Backbone of one powered leg link: it carries the joint drive, a sliding length bar and a housing. The datum is the joint axis and the inner face; "down" is along the link.
- Gear unit: 74 mm pilot, twelve M3 on 84 mm, on the inner face.
- Motor housing: four M4 on 91 mm at 45°, seated 12 mm out.
- Sliding bar: 32 × 20 mm, inner face 12 mm out, clamped by M8 screws 195 and 235 mm down.
- Cuff bracket on the inner face: four M5 on 44 × 18 mm, 124 mm down, screwed from outside.
- Driver board: M3 standoffs on 48 × 94 mm, 114 mm down, seated 16 mm out.
- The housing's inside is drawn round radii of 52.5 mm at the axis and 13.5 mm at ±17 mm, 232 mm down. These hold at the inner face; further out its moulded walls draw in by 1°. M3 screws enter both flanks 85 and 205 mm down, 8 mm out.
- The foot bends the link sideways with 133 N m.
- 480 a year.

Drive, bar and housing all take their position from this plate, so it is milled from 6061-T6 and anodised.

Round the joint it is 12 mm thick, the distance between the gear's and the motor's seats. The pilot bore is 74.02 mm and leaves a ring 14.8 mm wide for both circles of threads. From 54 mm down the plate is 16 mm thick. There a groove 32.1 mm wide and 4 mm deep guides the bar, so the two clamp screws needn't keep it straight.

The thicker rims beside the groove carry the board's standoffs and hold the flank screws at mid-thickness. The outline stays 0.65 mm inside the housing at the inner face. The housing's draft takes 16 × tan 1° = 0.28 mm of that, so 0.37 mm is left at the rims' outer edges. A gap of 0.35 mm at the inner face would leave only 0.07 mm there. A moulding of this size varies by more, and the housing might jam instead of slipping over.

Below the joint, where the gear unit no longer stiffens the plate, the weakest place is the upper clamp hole. Counting only the 12 mm web, 67 mm wide less the 8.4 mm hole, the stress is 133,000/(58.5 × 12²/6) = 95 MPa, about a third of yield.

The model, in build123d:

```python
"""Link plate."""

import math
from build123d import *

SHELL_R = 55
SHELL_END = -248
SHELL_TIP = (17, 16)
SHELL_WALL = 2.5
DRAFT = 1  # degrees on the walls of the mouldings
SHELL_SCREW_YS = (-85, -205)
LINK_T = 12
LINK_RAIL = 16
LINK_STEP = -54
SLIDER_W = 32
SLIDER_SCREWS = (-195, -235)
GEAR_PCD = 84
GEAR_BODY = 74
CASE_PCD = 91
DRIVER_Y = -114
DRIVER_HOLES = (48, 94)
BRACKET_Y = -124
BRACKET_SCREWS = (44, 18)
PITCH = {3: 0.5, 4: 0.7, 5: 0.8, 6: 1, 8: 1.25, 10: 1.5, 12: 1.75, 16: 2}
CORE = {3: 2.5, 4: 3.3, 5: 4.2, 6: 5, 8: 6.8, 10: 8.5, 12: 10.2, 16: 14}
CLEAR = {3: 3.4, 4: 4.5, 5: 5.5, 6: 6.6, 8: 9, 10: 11, 16: 17.5}
HANDS = {1: "Left", -1: "Right"}


def polar(r, angle):
    return r * math.cos(math.radians(angle)), r * math.sin(math.radians(angle))


def ring(pcd, count, start=0):
    return [polar(pcd / 2, start + 360 * k / count) for k in range(count)]


def grid(pitches, centre=(0, 0)):
    return [(centre[0] + i * pitches[0] / 2, centre[1] + j * pitches[1] / 2) for i in (-1, 1) for j in (-1, 1)]


def spots(way, level, points):
    """Places on the face that looks along way ("+X" to "-Z") at that level; points give the other two coordinates."""
    k = "XYZ".index(way[1])
    normal = [float(way[0] + "1") * (i == k) for i in range(3)]
    return [Location(Plane((*p[:k], level, *p[k:]), x_dir=(0, 1, 0) if k == 0 else (1, 0, 0), z_dir=normal)) for p in points]


def turned(profile):
    """A solid of revolution about z from its (r, z) corners."""
    with BuildPart() as part:
        with BuildSketch(Plane.XZ):
            with BuildLine():
                Polyline(*profile, close=True)
            make_face()
        revolve(axis=Axis.Z)
    return part.part


def sink(places, profile):
    """Cuts a stepped hole, given by its (r, z) corners below the face, at each place."""
    tool = turned([(0, 0), *profile, *([(0, profile[-1][1])] if profile[-1][0] else [])])
    add([place * tool for place in places], mode=Mode.SUBTRACT)


def drill(places, d, depth, head=None):
    """Plain holes; head is a counterbore's diameter and depth."""
    mouth = [(head[0] / 2, 0), (head[0] / 2, -head[1]), (d / 2, -head[1])] if head else [(d / 2, 0)]
    sink(places, [*mouth, (d / 2, -depth)])


def tap(places, m, depth, blind=True):
    """Tapped holes; a blind one is drilled three pitches deeper."""
    r, floor = CORE[m] / 2, -depth - 3 * PITCH[m]
    sink(places, [(m / 2, 0), (m / 2, -depth), *([(r, -depth), (r, floor), (0, floor - 0.6 * r)] if blind else [])])


def seat(places, d, depth, lead=0.5):
    """A close bore with its lead-in."""
    sink(places, [(d / 2 + lead, 0), (d / 2, -lead), (d / 2, -depth)])


def lean(height):
    """How far a moulded wall draws in."""
    return height * math.tan(math.radians(DRAFT))


def hull(circles):
    """The outline drawn tight round circles (x, y, r), given anticlockwise."""
    ways = []
    for (x0, y0, r0), (x1, y1, r1) in zip(circles, circles[1:] + circles[:1]):
        ways.append(math.degrees(math.atan2(y1 - y0, x1 - x0) - math.acos((r0 - r1) / math.hypot(x1 - x0, y1 - y0))))
    on = lambda c, angle: Vector(c[:2]) + Vector(polar(c[2], angle))
    with BuildSketch() as sketch:
        with BuildLine():
            for k, c in enumerate(circles):
                ThreePointArc(on(c, ways[k - 1]), on(c, ways[k - 1] + (ways[k] - ways[k - 1]) % 360 / 2), on(c, ways[k]))
                Line(on(c, ways[k]), on(circles[(k + 1) % len(circles)], ways[k]))
        make_face()
    return sketch.sketch


def cuboid(x, y, z, mode=Mode.ADD):
    """A block between the given pairs of coordinates."""
    with Locations((sum(x) / 2, sum(y) / 2, sum(z) / 2)):
        Box(abs(x[1] - x[0]), abs(y[1] - y[0]), abs(z[1] - z[0]), mode=mode)


def prism(sketch, plane, low, high, mode=Mode.ADD):
    """Extrudes a sketch between two levels of a plane."""
    extrude(plane.offset(low) * sketch, amount=high - low, dir=plane.z_dir, mode=mode)


def link_outline(inset):
    x, r = SHELL_TIP
    return hull([(0, 0, SHELL_R - inset), (-x, SHELL_END + r, r - inset), (x, SHELL_END + r, r - inset)])


def flank(side, y, z):
    """A place on one of the housing's flanks, square to its wall, with x up the link."""
    x, r = SHELL_TIP
    slope = math.atan2(x, -SHELL_END - r) - math.asin((SHELL_R - r) / math.hypot(x, SHELL_END + r))
    reach = (SHELL_R - lean(z) - y * math.sin(slope)) / math.cos(slope)
    return Location(Plane((side * reach, y, z), x_dir=(-side * math.sin(slope), math.cos(slope), 0), z_dir=(side * math.cos(slope), math.sin(slope), lean(1))))


def shell_screws(inset=0):
    return [flank(s, y, LINK_RAIL / 2) * Pos(0, 0, -inset) for y in SHELL_SCREW_YS for s in HANDS]


edge = SHELL_WALL + 0.65  # the housing's draft takes 0.28 of this gap at the rims
with BuildPart() as plate:
    prism(link_outline(edge), Plane.XY, 0, LINK_RAIL)
    cuboid((-SHELL_R, SHELL_R), (LINK_STEP, SHELL_R), (LINK_T, LINK_RAIL), Mode.SUBTRACT)
    cuboid((-SLIDER_W / 2 - 0.05, SLIDER_W / 2 + 0.05), (SHELL_END, 0), (LINK_T, LINK_RAIL), Mode.SUBTRACT)
    seat(spots("-Z", 0, [(0, 0)]), GEAR_BODY + 0.02, LINK_T)
    tap(spots("-Z", 0, ring(GEAR_PCD, 12)), 3, LINK_T, blind=False)
    tap(spots("-Z", 0, ring(CASE_PCD, 4, 45)), 4, LINK_T, blind=False)
    drill(spots("-Z", 0, grid(BRACKET_SCREWS, (0, BRACKET_Y))), CLEAR[5], LINK_RAIL)
    tap(spots("+Z", LINK_RAIL, grid(DRIVER_HOLES, (0, DRIVER_Y))), 3, 7.5)
    drill(spots("-Z", 0, [(0, y) for y in SLIDER_SCREWS]), 8.4, LINK_T)
    tap(shell_screws(SHELL_WALL), 3, 7.5)

result = plate.part
```
